Design the plug that closes the outer end of a drone's boom and carries its motor bracket. Datum is the centre of the tube's end; x points out, z up. The tube's bore is an octagon 23 × 36 mm. A ring outside has M2.5 screws through both sides at x −4.5, z ±8.

The bracket's foot is 18 mm wide, from z 1.5 to 10.5, with M3 threads at y ±3.8, z 6. It must sit square. Three 3 mm motor leads pass out side by side at z 12.6, through a glued-in rubber sleeve 0.7 mm thick and 3 mm long. Inside, a heat plate 2.5 mm thick and 20 mm wide, which cools a speed controller, must bolt on flat at y 7 with good contact. Cooling air needs a way through.

The motor lifts with 25 N, 32 mm out, and twists with 0.54 N m. 600 a year.

Heat must pass through this piece, so it is metal: 6061-T6, milled from both ends.

The plug fills the bore with 0.05 mm play a side and is 9 mm deep. Its end wall is 3 mm. The side walls are 4.45 mm, to give the ring's M2.5 screws thread.

The lift makes 25 × 32 = 0.8 N m. The foot tips about its upper edge, 4.5 mm above its screws, so each screw pulls with 89 N. The motor's twist adds at most 540 / 12.8 = 42 N to one of them. Two lands, 1.5 mm high and 18.04 mm apart, keep the foot from rolling, so the motor stands upright.

Above the foot's holes a 12 × 6.4 mm slot takes the leads in their sleeve, which keeps them off its milled edges. Below them an 11 × 12 mm opening lets air through. A lug, 12 mm long and 20 wide, reaches into the boom with its flat at y 7. Two M3 threads in it clamp the heat plate over the full width.

The model, in build123d:

```python
"""Tip plug. Origin at the tube's end, x outward."""

from math import sqrt
from build123d import *

CLEAR = {2: 2.2, 2.5: 2.7, 3: 3.2}
LEAD_IN = 0.5
TUBE_W, TUBE_H, TUBE_CORNER, TUBE_R = 25, 38, 7, 2.5
TUBE_WALL = 1
PLUG_GAP = 0.05
PLUG_WALL = 3
PLUG_ROOM = (14, 30)
RING_L = 9
RING_SCREW_Z = 8
MOUNT_LOW = 4
MOUNT_TOP = 8
FOOT_W = 18
FOOT_SCREW_Y = 3.8
FOOT_Z = (MOUNT_LOW + MOUNT_TOP) / 2
LAND_H, LAND_L, FOOT_PLAY = 1.5, 20, 0.04  # lands that clock the foot on the tip plug
PHASE_SLOT = (12, 6.4, 3)
PHASE_SLOT_Z = 12.2
TIP_R = 2.7
HEAT_W = 20
LUG_L = 12
LUG_T = 2.7
LUG_SCREW = (-15.5, 4.5)
ON_FLOOR = (Align.CENTER, Align.CENTER, Align.MIN)
SIDES = (1, -1)


def mirrored(half):
    """A closed outline from its half with positive x."""
    return [*half, *[(-x, y) for x, y in reversed(half)]]


def outline(points, radius=0):
    with BuildSketch() as s:
        Polygon(*points, align=None)
        if radius:
            fillet(s.vertices(), radius)
    face = s.sketch.face()
    return Sketch([face if face.normal_at().Z > 0 else -face])


def octagon(w, h, corner, radius):
    return outline(mirrored([(w / 2 - corner, -h / 2), (w / 2, corner - h / 2), (w / 2, h / 2 - corner), (w / 2 - corner, h / 2)]), radius)


def tube_section(grow=0.0):
    """The boom's outline, grown all round."""
    return octagon(TUBE_W + 2 * grow, TUBE_H + 2 * grow, TUBE_CORNER + grow * (2 - sqrt(2)), TUBE_R + grow)


def bore(at, along, d, depth):
    """Cuts a plain hole from a point."""
    with Locations(Plane(origin=at, z_dir=along)):
        Cylinder(d / 2, depth, align=ON_FLOOR, mode=Mode.SUBTRACT)


LUG_SCREWS = [(LUG_SCREW[0], s * LUG_SCREW[1]) for s in SIDES]


def plug_section():
    return tube_section(-TUBE_WALL - PLUG_GAP)


inside, outside = PLUG_ROOM[0] / 2, TUBE_W / 2 - TUBE_WALL - PLUG_GAP
with BuildPart() as p:
    with BuildSketch(Plane.YZ):
        add(plug_section())
    extrude(amount=-RING_L)
    chamfer(p.edges().group_by(Axis.X)[0], LEAD_IN)
    with BuildSketch(Plane.YZ.offset(-PLUG_WALL)):
        RectangleRounded(PLUG_ROOM[0], PLUG_ROOM[1] + 1, TIP_R)
    extrude(amount=-RING_L, mode=Mode.SUBTRACT)
    # Lug for the heat plate
    with Locations((-RING_L, inside, 0)):
        Box(LUG_L, LUG_T, HEAT_W, align=(Align.MAX, Align.MIN, Align.CENTER))
    # Lands on both sides of the motor plate's foot
    land = outside - (FOOT_W + FOOT_PLAY) / 2
    with Locations(*[(LAND_H / 2, s * (outside - land / 2), 0) for s in SIDES]):
        Box(LAND_H, land, LAND_L)
    with BuildSketch(Plane.YZ):
        with Locations((0, PHASE_SLOT_Z)):
            RectangleRounded(*PHASE_SLOT)
        with Locations((0, -7)):
            RectangleRounded(11, 12, TIP_R)  # vent
        with Locations((FOOT_SCREW_Y, FOOT_Z), (-FOOT_SCREW_Y, FOOT_Z)):
            Circle(CLEAR[3] / 2)
    extrude(amount=-PLUG_WALL, mode=Mode.SUBTRACT)
    for s in SIDES:
        bore((-RING_L / 2, -TUBE_W / 2, s * RING_SCREW_Z), (0, 1, 0), 2.5, TUBE_W)
    for x, z in LUG_SCREWS:
        bore((x, inside, z), (0, 1, 0), 3, LUG_T)

result = p.part
```
